In a hydraulic cylinder of an underwater arm, this piston must seal oil both ways at up to 110 bar and pass 14.8 kN to its rod over a stroke of 140 mm. It runs in a honed 50 mm aluminium bore, between a floor and a stop face 172 mm apart. The stainless rod, 28 mm thick, ends in a shoulder, a 5 mm long collar of 20.8 mm with a groove for a 17 × 2 O-ring (17.8 mm at its floor), and 19 mm of M20 × 1.5 thread, beyond which a 17.4 mm magnet on its carrier reaches 38 mm further; 36 a year.

Stop faces 172 mm apart and a 140 mm stroke leave 32 mm for the piston. I turn it from phosphor bronze, which doesn't seize on the stainless thread.

The body is 49.5 mm, 0.25 mm clear of the bore all round, so metal never rubs on the honed aluminium. Two grooves 5.6 mm wide near the ends take guide rings, and one of 3.2 mm between them takes a double-acting seal. Guides on both sides keep the seal central.

The M20 thread runs 27 mm. The rod fills 19 mm of it, and the magnet's carrier passes through the rest. Oil gets under the rod's shoulder as far as the O-ring, so at 110 bar the thread holds 11 × π × (50² − 21²) / 4 = 17.8 kN, 3 kN more than the rod pulls. Over π × 20 × 19 / 2 that gives 30 MPa in shear.

The rod's O-ring seals in a 21 mm bore, 5 mm deep. Its mouth opens to 22.3 mm at 18°, wider than the stretched ring, so the edge doesn't shear it. Seat and lead-in are bored in one cut.

The part in CadQuery (millimetres):

```python
"""Piston, lying on the bore's floor at z = 282, with the rod toward +z; z = 0 is the axis of the pin at the cylinder's tail."""

import math
import cadquery as cq

bore_d = 50
bore_floor = 282
piston_l = 32
metal_gap = 0.25
guide_t = 1.5
ring_bore, ring_bore_l, ring_lead, ring_lead_angle = 21, 5, 2, 18  # the piston's seat for the rod's O-ring, and its lead-in (ISO 3601-2)


def slope(angle):
    return math.tan(math.radians(angle))


def turn(section):
    """Revolves a half section of (radius, z) about z."""
    return cq.Workplane("XZ").polyline(section).close().revolve(360, (0, 0), (0, 1))


piston_seal_z = bore_floor + piston_l / 2
piston_top = bore_floor + piston_l
piston_thread = piston_top - ring_bore_l
piston_r = bore_d / 2 - metal_gap
piston_grooves = [(bore_d / 2 - guide_t, bore_floor + 3, 5.6), (21.25, piston_seal_z - 1.6, 3.2), (bore_d / 2 - guide_t, piston_top - 8.6, 5.6)]


def grooves(r, rows):
    """Corners of square grooves in a face of radius r, rising in z."""
    return [p for root, z, wide in rows for p in ((r, z), (root, z), (root, z + wide), (r, z + wide))]


piston_section = [(10, bore_floor), (piston_r - 1, bore_floor), (piston_r, bore_floor + 1), *grooves(piston_r, piston_grooves),
                  (piston_r, piston_top - 1), (piston_r - 1, piston_top), (ring_bore / 2 + ring_lead * slope(ring_lead_angle), piston_top), (ring_bore / 2, piston_top - ring_lead),
                  (ring_bore / 2, piston_thread), (10, piston_thread)]

result = turn(piston_section)
```
